This cover keeps rain and branches off the battery, valves and controls at the nose of a remote-controlled mower, 80 a year. It tips forward by 57° on two 12 mm shoulder screws in the nose's cheeks, whose outer faces are 770 mm apart. Measured from those pivots, a roll bar stands 660 mm behind, and the tallest item below is 210 mm up, 563 mm behind. On the left, a display and a key switch, 406 and 525 mm behind and about 127 up, must stay usable with it shut. A separate grille closes the front, from 21 mm ahead and 20 up to 108 behind and 227 up. At the rear it rests on buffers 414 mm from the middle; rubber latches of 90 N pull beside them, about 445 mm out. A push-in cap plug closes a 25 mm hole in the roof, 509 mm behind the pivots and 300 mm left of the middle.

At this volume a pressed hood can't pay for its die, so I fold one sheet of 1.9 mm DC01, with 20 mm radii that stiffen it and look finished. The sides are 776 mm apart outside, which leaves about 1 mm to each cheek, and end in ears with 12.3 mm holes for the pivots.

The roof climbs rearward at 12.7° to 390 mm above the pivots and stops 17 mm short of the roll bar. Its front edge overhangs the grille's top as a visor. Sloping facets join it to the sides.

Buffers and latches stand further out than the sides, so the lower rear corners fold outward by 22° to reach them. A notch in the left side, up to 180 mm above the pivots, opens the view to display and key. The right side has none, as it would bare the battery's side, about 60 mm inside, to branches and rain. That side runs on down, with its lower edge at most 50 mm above the pivots, and the fold of the flared corner with it. Gills in the sides and three long slots in the sloping facets let warm air out. These slots face the sky, and a fourth, at the rear on the left, would lie straight above the edge of the control box, over the display, and drip rain onto it. The other three have neither controls, valves nor battery straight below.

CAD program (CadQuery, mm):

```python
"""Front hood. x runs to the rear, y to the right from the machine's middle and z up; the pivots lie at x = -838, z = 680."""

import itertools
import math
import cadquery as cq


def polar(centre, radius, degrees):
    return centre[0] + radius * math.cos(math.radians(degrees)), centre[1] + radius * math.sin(math.radians(degrees))


T2 = 1.9
SIDES = (-1, 1)
HOOD_Y, HOOD_SLOPE, HOOD_PEAK, HOOD_CHAMFER, HOOD_R = 388, 12.7, (-195, 1070), 42, 20
HOOD_PIVOT = (-838, 680)
HOOD_FACE = [(-859, 700), (-730, 907)]  # foot and brow of the raked front
HOOD_NOTCH = [(-591, 703), (-497, 860), (-286, 860)]  # on the left only, for display and key
HOOD_HEM = [HOOD_NOTCH[0], (-357, 730)]  # on the right the side covers the battery; its end lies on the crease, drawn on downward
HOOD_CREASE, HOOD_FLARE, VISOR_X = (-215, 990), 22, -815
HOOD_WING = [(-246, 728), (-176, 733), (-196, 985)]
GILLS = [((-764 + 27 * k, 750), (-704 + 31 * k, 832 + 8 * k)) for k in range(4)]
HOOD_SLOTS, HOOD_PLUG = [(-1, -715), (1, -715), (1, -470)], (137, -300, 25)  # each slot's side and middle, with none above the control box; the plug: down the roof from its peak, across, and its hole
SIDE = "XZ"
DOWN = (0, 0, -1)
RIGHT = (0, 1, 0)


def heading(a, b):
    return math.degrees(math.atan2(b[1] - a[1], b[0] - a[0]))


def halfway(a, b):
    return (a[0] + b[0]) / 2, (a[1] + b[1]) / 2


def xyz(point, y):
    return point[0], y, point[1]


def around(points):
    return list(zip(points, [*points[1:], points[0]]))


def polygon_face(points):
    return cq.Face.makeFromWires(cq.Wire.makePolygon(points, close=True))


def folded(facets, thickness, inward, radius):
    """Sheet folded along the edges that its facets share. The facets are one face of it with sharp corners; the metal lies toward inward from the first."""
    facets = [[cq.Vector(p) for p in facet] for facet in facets]
    normal = lambda facet: sum((a.cross(b) for a, b in around(facet)), cq.Vector()).normalized()
    if normal(facets[0]).dot(cq.Vector(inward)) > 0:
        facets[0].reverse()
    folds, reached = [], [0]
    for i in reached:
        for j in (j for j in range(len(facets)) if j not in reached):
            for (a, b), (c, d) in itertools.product(around(facets[i]), around(facets[j])):
                along = (b - a).normalized()
                near, far = sorted((p - a).dot(along) for p in (c, d))
                if max((p - a).cross(along).Length for p in (c, d)) < 1e-4 and min(far, (b - a).Length) - max(near, 0) > 1:
                    if (d - c).dot(along) > 0:
                        facets[j].reverse()
                    folds.append((i, j, a, along))
                    reached.append(j)
                    break
    normals, bends, solids = [normal(facet) for facet in facets], [], []
    for i, j, a, along in folds:
        ways = {i: normals[i].cross(along), j: along.cross(normals[j])}
        angle = math.degrees(normals[i].getAngle(normals[j]))
        reach = radius + thickness if ways[j].dot(normals[i]) < 0 else -radius
        setback = abs(reach) * math.tan(math.radians(angle / 2))
        for k, way in ways.items():
            kept = []
            for p, q in around(facets[k]):
                u, v = (p - a).dot(way) - setback, (q - a).dot(way) - setback
                kept += [p] * (u >= 0) + ([p + (q - p) * (u / (u - v))] if u * v < 0 else [])
            facets[k] = kept
        bends.append((i, a, along, ways, angle, reach, setback))
    for i, a, along, ways, angle, reach, setback in bends:
        spans = [[(p - a).dot(along) for p in facets[k] if abs((p - a).dot(way) - setback) < 1e-4] for k, way in ways.items()]
        p, q = (a + ways[i] * setback + along * s for s in (max(map(min, spans)), min(map(max, spans))))
        edge = polygon_face([p, q, q - normals[i] * thickness, p - normals[i] * thickness])
        centre = p - normals[i] * reach
        solids.append(cq.Solid.revolve(edge, angle, centre, centre + along * reach))
    solids += [cq.Solid.extrudeLinear(polygon_face(facet), n * -thickness) for facet, n in zip(facets, normals)]
    return cq.Workplane(obj=solids[0].fuse(*solids[1:], tol=1e-4).clean())


# the crease lies in the side's plane, square to RIGHT
CREASE_START = cq.Vector(xyz(HOOD_NOTCH[-1], HOOD_Y))
CREASE_WAY = (cq.Vector(xyz(HOOD_CREASE, HOOD_Y)) - CREASE_START).normalized()
WING_NORMAL = cq.Vector(RIGHT) * math.cos(math.radians(HOOD_FLARE)) + CREASE_WAY.cross(cq.Vector(RIGHT)) * math.sin(math.radians(HOOD_FLARE))
ALONG_ROOF = cq.Vector(xyz(polar((0, 0), 1, HOOD_SLOPE), 0))
HOOD_PLUG_SEAT = cq.Plane(xyz(polar(HOOD_PEAK, -HOOD_PLUG[0], HOOD_SLOPE), HOOD_PLUG[1]), ALONG_ROOF, ALONG_ROOF.cross(cq.Vector(RIGHT)))


def on_wing(point, side=1):
    """The point of the front hood's flared rear corner that lies there in the side view."""
    return xyz(point, side * (HOOD_Y - (cq.Vector(xyz(point, HOOD_Y)) - CREASE_START).dot(WING_NORMAL) / WING_NORMAL.y))


def roof(x, y, drop=0):
    return x, y, HOOD_PEAK[1] + (x - HOOD_PEAK[0]) * math.tan(math.radians(HOOD_SLOPE)) - drop


rear, top = HOOD_PEAK[0], HOOD_Y - HOOD_CHAMFER
facets = [[roof(VISOR_X, -top), roof(rear, -top), roof(rear, top), roof(VISOR_X, top)]]
for s in SIDES:
    y, hem = s * HOOD_Y, HOOD_NOTCH if s < 0 else HOOD_HEM
    facets.append([roof(VISOR_X, s * top), roof(rear, s * top), roof(rear - 8, y, HOOD_CHAMFER), roof(VISOR_X + 8, y, HOOD_CHAMFER)])
    ear = [(HOOD_PIVOT[0] + dx, HOOD_PIVOT[1] + dz) for dx, dz in ((-17, -8), (-8, -16), (8, -16), (17, -8), (24, 20))]
    facets.append([roof(rear - 8, y, HOOD_CHAMFER), roof(HOOD_FACE[1][0], y, HOOD_CHAMFER), *[xyz(p, y) for p in (HOOD_FACE[0], *ear, *hem, HOOD_CREASE)]])
    facets.append([on_wing(p, s) for p in (HOOD_CREASE, hem[-1], *HOOD_WING)])

hood = folded(facets, T2, DOWN, HOOD_R)
for a, b in GILLS:
    hood = hood.cut(
        cq.Workplane(SIDE)
        .pushPoints([halfway(a, b)])
        .slot2D(math.dist(a, b) + 8, 8, heading(a, b))
        .extrude(HOOD_Y, both=True)
    )
hood = hood.cut(cq.Workplane(SIDE).pushPoints([HOOD_PIVOT]).circle(12.3 / 2).extrude(HOOD_Y, both=True))
for s, x in HOOD_SLOTS:
    plane = cq.Plane(roof(x, s * (top + 18), 18), ALONG_ROOF, ALONG_ROOF.cross(cq.Vector(0, s, -1)))
    hood = hood.cut(cq.Workplane(plane).slot2D(160, 8).extrude(T2, both=True))
hood = hood.cut(cq.Workplane(HOOD_PLUG_SEAT).circle(HOOD_PLUG[2] / 2).extrude(-T2))

result = hood
```
